- Keeps a belt pulley on a motor shaft, and stops the belt from running off the shaft's free end.
- Datum: the pulley's outer face. The shaft ends 0.5 mm behind it and has an M6 thread, 16 mm deep.
- The pulley is 38.9 mm across. The belt's edge lies 1.5 mm behind the face, and its back 20.5 mm from the axis.
- A fixed sheet cover stands 5.5 mm in front of the face. Nothing that turns may touch it.
- Speed 1,680 rpm, with a start and a stop at every machine step; dry. The belt pushes sideways only lightly.
- It has to come off with a simple tool when the belt is changed.
- 400 a year.

There are 5.5 mm for everything, screw head included. A countersunk M6 disappears into the disc, so the disc can be 4 mm thick and still pass the cover with 1.5 mm to spare. The countersink takes 3.4 mm of that thickness and opens to 13.4 mm.

Because the shaft ends short of the pulley, the disc rests on the pulley alone and clamps it.

Made larger than a plain retaining disc, the same piece also serves as the belt's outer rim. At 54 mm in diameter it stands 6.5 mm above the belt's back. On the belt's side, the outer 3 mm fall back by 0.6 mm and lead a wandering belt in. The outer edge on the other side has a 0.8 mm chamfer.

It is a short piece of C45 bar, turned in one go with its hole and countersink, then tumbled to take off the burrs. With the cover off and the belt slack, the single screw is all that has to be undone to slide the belt off.

CAD program (OpenSCAD, mm):

```openscad
// Motor disc.

$fn = 96;

CLEARANCE = 6.6;  // M6
DISC_T = 4;
FLANGE_D = 54;
FLANGE_LEAD = [3, 0.6];
DISC_SINK_D = 2.24 * 6;
DISC_EDGE = 0.8;

// A retaining disc's half section, with the countersink for ISO 10642 M6.
module disc_outline(d, inner_edge) {
    bore = CLEARANCE / 2;
    sink = DISC_SINK_D / 2;
    polygon([
        [bore, 0],
        [d / 2 - inner_edge[0], 0],
        [d / 2, inner_edge[1]],
        [d / 2, DISC_T - DISC_EDGE],
        [d / 2 - DISC_EDGE, DISC_T],
        [sink, DISC_T],
        [bore, DISC_T - (sink - bore)]
    ]);
}

rotate_extrude()
    disc_outline(FLANGE_D, FLANGE_LEAD);
```
